The moving head of a pipetting robot has a folded housing of 1.52 mm 5052 aluminium, open at the top and upper back; this piece closes both openings permanently. Measured from the inner face of the housing's two rear returns, the front's inner face lies 66.96 mm forward; the sides are 138.96 mm apart inside, the front corners are cut at 45° with 13.1 mm legs, and the returns end 60 mm either side of centre, bending into the sides at 1.52 mm inner radius. The housing's top edge stands 182 mm above a motor shelf at the front and falls at 11° to 169 mm at the back. On the shelf stand two screw heads, 7 mm across and 4 mm high, centred 4 mm forward of the returns' inner face and 28 mm either side of centre. Keep 3 mm clear of the shelf and clear of these heads, expect a 20 N hand push and ethanol wipes, and plan for 300 a year.

Lid and back can be one sheet with a single 79° fold, so there is no seam along the rear top edge. I use laser-cut 5052-H32, 1.52 mm thick like the housing, so the two can be TIG-welded inside and powder-coated together.

The back starts 5 mm above the shelf, which is 1 mm above the screw heads, and is 164 mm tall. It lies against the inside of the returns and overlaps each by 7.8 mm, which gives room for the weld. Its edges stop 1.7 mm short of the sides, to clear the 1.52 mm bend radius.

Except in its rear 8 mm, the lid is 138.36 mm wide, which leaves 0.3 mm on each side. At the full 138.96 mm between the sides it would have no play, and a housing folded a few tenths of a millimetre narrow would have to be forced out of shape to take it. In the rear 8 mm the same relief as on the back leaves a slot 1.7 mm wide at each side, through which ethanol could run into the head. I have both slots filled with weld and dressed flush before coating. At the front and the sides the gap is 0.3 mm, and at the cut corners about 0.5 mm. The weld inside is stitched, so these gaps must be sealed with neutral-cure silicone after coating, or ethanol can seep in between the stitches. The lid lies about 0.2 mm below the housing's edge. The fold's inner radius is one thickness.

CAD program (build123d, mm):

```python
"""Head cap. Lid and upper back of the head, welded into the housing.

The front faces -X and y = 0 is the centre. The inner face of the housing's returns is at x = 34, the top of the motor shelf at z = 211.
"""

from math import radians, tan
from build123d import *

Z = Vector(0, 0, 1)
CUT = Mode.SUBTRACT
SHEET = 1.52
SHELF_T = 8
HEAD_X = 345
HEAD_W = 142
HEAD_D = 70
HEAD_Z = (296, 690)
HEAD_SLOPE = 11
HEAD_BEVEL = 14
HP_X = 371
HP_T = 8
HP_TOP = 500
HP_BACK = HP_X + HP_T
BLOCK_Z = 297


def folded(points, t=SHEET, radius=None):
    """The section of a bent sheet. The points run along one face, and the metal lies to their left."""
    middle = []
    for before, point, after in zip([None, *points], points, [*points[1:], None]):
        ways = [(Vector(b) - Vector(a)).normalized() for a, b in ((before, point), (point, after)) if a and b]
        left = Z.cross(ways[0] + ways[-1]).normalized()
        middle.append(Vector(point) + left * (t / 2 / left.dot(Z.cross(ways[0]))))
    with BuildSketch() as section:
        with BuildLine():
            FilletPolyline(*middle, radius=(radius or t) + t / 2)
        trace(line_width=t)
    return section.sketch


def head_roof():
    """The sloping top of the housing; its x runs down the slope from the inner face of the housing's front."""
    left = HP_BACK + SHEET - HEAD_D - HEAD_X
    return Plane.XY.offset(HEAD_Z[1] - BLOCK_Z).shift_origin((left + SHEET, 0, HEAD_Z[1] - BLOCK_Z)).rotated((0, HEAD_SLOPE, 0))


left, back, half, top = head_roof().origin.X + 0.3, HP_BACK - HEAD_X, HEAD_W / 2 - SHEET, head_roof().origin.Z - 0.3
bevel = HEAD_BEVEL - 0.5
with BuildPart() as cap:
    with BuildSketch(Plane.XZ):
        add(folded([(back, HP_TOP + SHELF_T + 5 - BLOCK_Z), (back, top - (back - left) * tan(radians(HEAD_SLOPE))), (left + 0.3, top)]))
    extrude(amount=half - 0.3, both=True)  # play at the sides, as at the front
    with BuildSketch():
        Polygon((left + bevel, half), (left - 1, half - bevel - 1), (left - 1, half), align=None)
        with Locations((back, half)):
            Rectangle(16, 2 * SHEET + 0.4)  # clears the returns' bends; the slots left in the lid are filled with weld
        mirror(about=Plane.XZ)
    extrude(amount=top, mode=CUT)

result = cap.part
```
